Each of two motor-driven slides has a ball screw that is held axially at its motor. We need the bearing support for the other end, the same for both. Let x = 0 be the plane where the stop buffers seat, with the carriage on the +x side; heights are from the mounting face.

- The screw's axis is 33 mm up. Its 6 mm journal carries a 696 bearing (15 mm outside, 5 mm wide) from x -3 to -8 and ends at x = -9.
- The longer screw spans 182 mm. It may expand against its aluminium mount between 15 and 40 °C and must not be loaded by that.
- Two buffers, 8 mm across with M3 studs 5 mm long, sit 5 mm either side of the axis, 15 mm up. A stalled motor drives the carriage into them with 560 N.
- The mounting face has M4 taps at x = -5 and 3 mm dowels at x = -12.5, all 16.5 mm to either side. It ends at x = -17 and 22 mm from the axis.
- Make 600 a year.

This end must guide the screw without holding it lengthwise. The bearing therefore floats in its bore. The screw and an aluminium mount differ by about 182 mm x 11 µm/m K x 25 K = 0.05 mm, and the bearing has 0.5 mm before it meets the lip.

The block is milled from 6061-T6 and anodised.

- **Bore:** 15 mm, 8.5 mm deep, to H7. Behind it a 1.5 mm lip with a 12.5 mm opening stops the outer ring and clears the inner.
- **Upright:** 24 mm wide and 10 mm thick, with 4.5 mm of wall round the bearing. The buffers push 9 mm above its root: 560 N x 9 mm / 400 mm³ = 13 MPa.
- **Foot:** 42 x 16 x 6 mm, extended away from the carriage, because that is the way the buffers tip it. The M4 screws stand 11 mm from the tipping edge: 560 N x 15 / 11 = 760 N for the two.
- **Dowel holes:** 3.05 mm, so the block slips over its pins and returns to its place.

The model, in build123d:

```python
"""Support block."""

import math
from build123d import *

UP = (0, 0, 1)
RIGHT = (1, 0, 0)
LEFT = (-1, 0, 0)
FRONT = (0, -1, 0)
BACK = (0, 1, 0)
CUT = Mode.SUBTRACT
THREAD = {2.5: (0.45, 2.9, 5, 5.6), 3: (0.5, 3.4, 6.2, 6.72), 4: (0.7, 4.5, 8, 8.96)}
DRILL_POINT = math.tan(math.radians(20)) / 2  # height of a 140 degree point, as a share of the diameter
TAP_SHORT = 6
DOWEL_SLIP = 3.05
SCREW_H = 33
BUFFER_H = 15
BUFFER_PITCH = 10
MOTOR_W = 42
FLOOR_T = 6
BOSS_W = 24
FLOOR_PITCH = 33
TAIL_BEARING = (6, 8.9, 15, 5)
SUPPORT_L = 16
SUPPORT_T = 10
SUPPORT_LIP = 1.5
TAIL_SHOULDER_D = 12.5


def row(count, pitch, middle=0):
    return [middle + (k - (count - 1) / 2) * pitch for k in range(count)]


def pair(pitch, middle=0):
    return row(2, pitch, middle)


def grid(us, vs):
    return [(u, v) for u in us for v in vs]


def at_z(points, z):
    return [(x, y, z) for x, y in points]


def at_x(points, x):
    return [(x, y, z) for y, z in points]


BUFFER_HOLES = grid(pair(BUFFER_PITCH), [BUFFER_H])
SUPPORT_HOLES, SUPPORT_DOWELS = grid([-SUPPORT_T / 2], pair(FLOOR_PITCH)), grid([-12.5], pair(FLOOR_PITCH))


def facing(point, way):
    return Plane(point, x_dir=BACK if way[0] else RIGHT, z_dir=way)


def block(xs, ys, zs, mode=Mode.ADD, radius=0, along=UP):
    """A rectangle extruded between limits, its corners rounded as seen along an axis."""
    dx, dy, dz = (abs(high - low) for low, high in (xs, ys, zs))
    wide, high, deep = {UP: (dx, dy, dz), RIGHT: (dy, dz, dx), FRONT: (dx, dz, dy)}[along]
    with BuildSketch(facing([sum(limits) / 2 for limits in (xs, ys, zs)], along)) as outline:
        RectangleRounded(wide, high, radius) if radius else Rectangle(wide, high)
    extrude(outline.sketch, deep / 2, both=True, mode=mode)


def rods(points, way, d, length, mode=Mode.ADD):
    with Locations(*[facing(point, way) for point in points]):
        Cylinder(d / 2, length, align=(Align.CENTER, Align.CENTER, Align.MIN), mode=mode)


def drilled(points, way, d, deep):
    rods(points, way, d, deep, CUT)


def coned(points, way, mouth, d, deep, start=0):
    with Locations(*[facing(point, way).offset(start) for point in points]):
        Cone(mouth / 2, d / 2, deep, align=(Align.CENTER, Align.CENTER, Align.MIN), mode=CUT)


def blind(points, way, d, deep):
    """A hole that ends in the point of a 140 degree drill."""
    drilled(points, way, d, deep)
    coned(points, way, d, 0, DRILL_POINT * d, deep)


def tapped(points, way, size, deep):
    pitch = THREAD[size][0]
    blind(points, way, size - pitch, deep + 2 * pitch)
    drilled(points, way, size, deep)


def cleared(points, way, size, deep):
    drilled(points, way, THREAD[size][1], deep)


def seat(points, way, d, deep, lead_in=0.4):
    drilled(points, way, d, deep)
    coned(points, way, d + 2 * lead_in, d, lead_in)


with BuildPart() as support:
    block((-SUPPORT_L, 0), pair(MOTOR_W), (0, FLOOR_T))
    block((-SUPPORT_T, 0), pair(BOSS_W), (FLOOR_T, SCREW_H + BOSS_W / 2))
    seat([(0, 0, SCREW_H)], LEFT, TAIL_BEARING[2], SUPPORT_T - SUPPORT_LIP)
    drilled([(0, 0, SCREW_H)], LEFT, TAIL_SHOULDER_D, SUPPORT_T)
    tapped(at_x(BUFFER_HOLES, 0), LEFT, 3, TAP_SHORT)
    cleared(at_z(SUPPORT_HOLES, 0), UP, 4, FLOOR_T)
    drilled(at_z(SUPPORT_DOWELS, 0), UP, DOWEL_SLIP, FLOOR_T)

result = support.part
```
